We need a plain bearing for the sliding half of a scooter's belt pulley. It stays in the aluminium hub and slides on a steel sleeve of 23.95 mm outside diameter, through 11.2 mm each time the ratio changes.

The hub's bore is 30.00 mm and 31 mm deep from the belt side, where its first 1 mm tapers in from 30.6 mm. It ends at a shoulder with a 26.4 mm opening. The bearing must stay tight there up to 130 °C, although the aluminium hub grows with heat. A tight fit will close the bearing's own bore by about 0.03 mm.

The belt presses on one side of the pulley and tilts it with up to 47 N m, once per turn, at up to 8,500 rpm. Grease is not allowed, because it would reach the belt. Quantity: 100,000 a year.

With no grease allowed, the bearing has to bring its own oil. A sintered steel tube holds it in its pores and is cheap to press at this volume. Cutting the bore would smear the pores shut, so the bore is sized in the tool and only the outside is ground.

Tilt sets the length. At 30 mm the peak pressure is 6 × 47,000 / (24 × 30²) = 13 MPa; at 15 mm it would be 52 MPa. Thirty millimetres also fits the 31 mm seat.

The outside is 30.07 mm. Heating by 110 °C costs about 0.03 mm of that grip, so about 0.04 mm remains. The bore is made 24.05 mm, closes to 24.02 mm when pressed in, and leaves 0.07 mm on the sleeve.

The wall is a plain 3 mm. End chamfers of 0.3 mm centre it in the hub's mouth, and each stops at a 0.15 mm flat, so the punch has no knife edge. The flat leaves a square edge at the full 30.07 mm, so it is the taper in the hub's mouth that squeezes the bearing into the bore.

The model, in OpenSCAD:

```openscad
// Bushing, its axis on Z and the origin at mid-length, which sits 16 mm from the hub's belt side.

$fn = 96;

BORE_D = 24.05;
BUSH_D = 30;
BUSH_L = 30;  // it stops 1 mm short of the hub's belt side
BUSH_GRIP = 0.07;  // 0.04 of its grip is left at 130 C
BUSH_EDGE = 0.3;
BUSH_LAND = 0.15;

inner = BORE_D / 2;
outer = (BUSH_D + BUSH_GRIP) / 2;
end = BUSH_L / 2;
shoulder = end - BUSH_EDGE;

// each chamfer ends in a land for the punch
top = [
    [inner, shoulder],
    [inner + BUSH_LAND, shoulder],
    [inner + BUSH_LAND + BUSH_EDGE, end],
    [outer - BUSH_LAND - BUSH_EDGE, end],
    [outer - BUSH_LAND, shoulder],
    [outer, shoulder],
];
bottom = [for (i = [len(top) - 1 : -1 : 0]) [top[i][0], -top[i][1]]];

rotate_extrude()
    polygon(concat(top, bottom));
```
